Some blinds have a plain cord without beads, 2 to 4 mm thick. Their owners fit this wheel to the drive by hand. It must grip the cord over half a turn, in both directions, at up to 110 N and 1.35 N m.

Sizes are in mm along the axis, from the outer face at z = 0. The drive's shaft is 5.97 thick with two flats and ends level with that face. Torque comes from a steel driver at z 4.6 to 10.1. It is 13.4 across and has six notches, 24° wide with radial flanks, cut down to 9.3. The driver's retaining clip, 9 across, takes z 3.9 to 4.6. A boss of 9.6 on the cover stops the wheel at z -0.2. The bay leaves a radius of 15.3 and z from -0.4 to 10.3.

Every kit contains one, so 50,000 a year; dry rooms.

With no beads to push, the wheel must wedge the cord. Seven ribs between two 30 mm flanges are notched to a V with 25° on each side. The notch is 1 mm wide at the 16 mm drum, so a 2 mm cord jams 0.3 mm before it reaches the bottom. A 4 mm cord touches at a radius of 10.8 mm, still inside the ribs' 12 mm. It then runs at about 11.7 mm, where 1.35 N m gives 115 N. The ribs' edges add bite, but the grip of slippery cords must be tested.

It is moulded in polycarbonate. Four slides form the groove and meet at ribs. The ribs are wedges with 14° flanks, so that the slides draw off them.

Six dogs of 20° fit the driver's notches with 4° of play and share the torque at about 6 MPa. The plain bore only centres the wheel. The outer face is hollowed to a hub and three spokes.

The part in CadQuery (millimetres):

```python
"""Cord wheel."""

import math
import cadquery as cq

DRAFT, RIB_DRAFT = 1, 0.5
WHEEL_D, WHEEL_T = 30, 10
SHAFT_D = 6
HUB_D, HUB_DEEP, SPOKES, SPOKE_W = 9.6, 2.2, 3, 1.5
DRIVER_D = 13.4
DRIVER_ROOT = 9.3
DOGS, DOG_ANGLE, DOG_CORNER, DOG_DEEP, DOG_PLAY, BORE_PLAY = 6, 20, 0.25, 6.2, 0.4, 0.15
DRUM_WALL = 1.7
SPOOL_DRUM, SPOOL_RIM, SPOOL_ROOT = 16, 1.2, 2.2
SPOOL_RIBS, RIB_REACH, RIB_TIP, RIB_NOTCH = 7, 12, 0.5, 1
CORD_FLANK = 25  # half the angle of the V
RIB_FLANK = 14  # the ribs are wedges, so that four slides draw off them
RUNNING = 0.03
BREAK = 0.3


def turned(points):
    """Revolves a polygon of (radius, z) about z."""
    return cq.Workplane("XZ").polyline(points).close().revolve(360, (0, 0, 0), (0, 1, 0))


def around(body, count):
    """Repeats a body evenly about z."""
    ring = body
    for i in range(1, count):
        ring = ring.union(body.rotate((0, 0, 0), (0, 0, 1), i * 360 / count))
    return ring


def lean(height, draft=DRAFT):
    return height * math.tan(math.radians(draft))


def polar(r, angle):
    return r * math.cos(math.radians(angle)), r * math.sin(math.radians(angle))


def notched_disc(d, root, notch, z):
    """A disc with a notch for each dog; the flanks are radial, so that dogs and driver meet flat."""
    pitch = 360 / DOGS
    outline = cq.Workplane("XY", origin=(0, 0, z)).moveTo(*polar(root / 2, notch / 2))
    for i in range(DOGS):
        start, end = i * pitch + notch / 2, (i + 1) * pitch - notch / 2
        outline = (
            outline.lineTo(*polar(d / 2, start))
            .threePointArc(polar(d / 2, (start + end) / 2), polar(d / 2, end))
            .lineTo(*polar(root / 2, end))
            .threePointArc(polar(root / 2, end + notch / 2), polar(root / 2, end + notch))
        )
    wire = outline.close().val()
    return wire.fillet2D(DOG_CORNER, wire.Vertices())


def spoke_pockets(d):
    """The pockets between hub, spokes and drum; they narrow as they go up."""
    outer, inner, pitch = d / 2, HUB_D / 2, 360 / SPOKES
    a = math.degrees(math.asin(SPOKE_W / 2 / outer))
    b = math.degrees(math.asin(SPOKE_W / 2 / inner))
    pocket = (
        cq.Workplane("XY")
        .moveTo(*polar(outer, a))
        .threePointArc(polar(outer, pitch / 2), polar(outer, pitch - a))
        .lineTo(*polar(inner, pitch - b))
        .threePointArc(polar(inner, pitch / 2), polar(inner, b))
        .close()
        .extrude(HUB_DEEP, taper=DRAFT)
    )
    return around(pocket, SPOKES)


def wheel_hub(body, drum):
    """Hollows a wheel down to its web: hub and spokes on the outer side, the socket for the driver on the inner side."""
    socket, r, web = DRIVER_D + DOG_PLAY, (SHAFT_D - RUNNING + BORE_PLAY) / 2, WHEEL_T - DOG_DEEP
    dogs = (
        cq.Workplane("XY", origin=(0, 0, WHEEL_T))
        .add(notched_disc(socket, DRIVER_ROOT + DOG_PLAY, DOG_ANGLE, WHEEL_T))
        .toPending()
        .extrude(-DOG_DEEP, taper=RIB_DRAFT)
    )
    lead_in = turned([(0, WHEEL_T - BREAK), (socket / 2, WHEEL_T - BREAK), (socket / 2 + BREAK, WHEEL_T), (0, WHEEL_T)])
    bore = turned([(0, 0), (r + lean(web, RIB_DRAFT), 0), (r, web - BREAK), (r + BREAK, web), (0, web)])
    return body.cut(spoke_pockets(drum - 2 * DRUM_WALL)).cut(dogs).cut(lead_in).cut(bore)


drum, rim, mid = SPOOL_DRUM / 2, WHEEL_D / 2, WHEEL_T / 2

root = RIB_TIP / 2 + lean(RIB_REACH - drum + 1, RIB_FLANK)
rib = (
    cq.Workplane("XY")
    .polyline([(drum - 1, -root), (RIB_REACH, -RIB_TIP / 2), (RIB_REACH, RIB_TIP / 2), (drum - 1, root)])
    .close()
    .extrude(WHEEL_T)
)
mouth = RIB_NOTCH / 2 + lean(rim - drum, CORD_FLANK)
groove = turned([(drum, mid - RIB_NOTCH / 2), (rim, mid - mouth), (rim, mid + mouth), (drum, mid + RIB_NOTCH / 2)])  # the V that grips the cord
ribs = around(rib, SPOOL_RIBS).cut(groove)

half = [(0, 0), (rim - 0.3, 0), (rim, 0.3), (rim, SPOOL_RIM), (drum, SPOOL_ROOT)]
spool = turned(half + [(r, WHEEL_T - z) for r, z in reversed(half)])
wheel = wheel_hub(spool.union(ribs), SPOOL_DRUM + 0.6)

result = wheel
```
